- Four interchangeable beams cross a dryer and carry its blower, cooler and filter. 100 are needed a year, for indoor use.
- Measure x from the machine's middle, and heights from the stanchion tops.
- Stanchions: 51 mm square, at x = ±508.5, each with an M12 thread in its top.
- Blower: M12 bolts at x = 25 and 375; its base lies 6 mm above the stanchion tops. In the worst case one beam bears all its 209 kg, 2.05 kN shared by the two bolts.
- Cooler and filter: two bearers meet its side at x = −352 and 342.
- Cable tray: lies on top, with an M8 screw at x = 463.
- Cable clips: M5 screws in one upright side, at x = −130, 100 and 330, 27 mm below the stanchion tops.
- Room: two beams are lowered between rails 1,068 mm apart. Nothing may hang more than 50 mm below the stanchion tops.

Little height is free above or below the stanchion tops, so the beam has to sit down over them. An S235 channel, 76 × 51 × 6 mm with its web on top, does that: 64 mm between the legs leaves 6.5 mm on each side of a stanchion.

- **Web:** its 6 mm sets the blower's height.
- **Legs:** they end 45 mm below the stanchion tops, 5 mm inside the limit, and offer an upright face for the clips.
- **Strength:** the blower's two bolts give 332 N m at x = 25. Through the bolt hole there, 332,000 ÷ 7,170 mm³ = 46 MPa, against a yield of 235 MPa.
- **Length:** 1,066 mm passes between the rails with 1 mm at each end.
- **Holes:** four of 13.5 mm clear the M12 bolts. The M8 and M5 holes are tapped in the 6 mm steel, so those screws need no nuts.

Every beam gets the full hole pattern, so any one fits any place. Sawing and drilling need no special tools.

CAD program (CadQuery, mm):

```python
"""Deck beam. Its top is z = 0, which lies 6 mm above the stanchion tops."""

import cadquery as cq

BOTH = (1, -1)
WIDTH = 1220
RAIL_D = 76
INSIDE_W = WIDTH - 2 * RAIL_D
CHANNEL_W, CHANNEL_H, CHANNEL_T = 76, 51, 6
TOWER_X = -80
LEG = 51
PROCESS_FAN = dict(r=385, width=210)
BLOWER_X = TOWER_X + PROCESS_FAN["r"] - PROCESS_FAN["width"] / 2
BLOWER_BOLT_X = 175
STANCHION_X = (INSIDE_W - LEG) / 2
TRAY_X = 438
TRAY_BOLT = 25
BEAM_CLIPS, BEAM_CLIP_Z = (330, 100, -130), -33  # screws in the flange of a deck beam, below its top
CLEAR = {4: 4.5, 5: 5.5, 6: 6.6, 8: 9, 10: 11, 12: 13.5}


def channel(length, *drilled):
    """A steel channel along x, the back of its web on z = 0; drilled: pairs of a diameter and places along it."""
    inside = (
        cq.Workplane("XY", origin=(0, 0, -CHANNEL_T))
        .rect(length, CHANNEL_W - 2 * CHANNEL_T)
        .extrude(CHANNEL_T - CHANNEL_H)
    )
    bar = cq.Workplane("XY").rect(length, CHANNEL_W).extrude(-CHANNEL_H).cut(inside)
    for d, places in drilled:
        bar = bar.pushPoints([(x, 0) for x in places]).hole(d, CHANNEL_T)
    return bar


bolts = [x for s in BOTH for x in (s * STANCHION_X, BLOWER_X + s * BLOWER_BOLT_X)]
screws = [(x, BEAM_CLIP_Z) for x in BEAM_CLIPS]
beam = (
    channel(INSIDE_W - 2, (CLEAR[12], bolts), (8, [TRAY_X + TRAY_BOLT]))
    .copyWorkplane(cq.Workplane("XZ", origin=(0, -CHANNEL_W / 2, 0)))
    .pushPoints(screws)
    .hole(5, CHANNEL_T)
)

result = beam
```
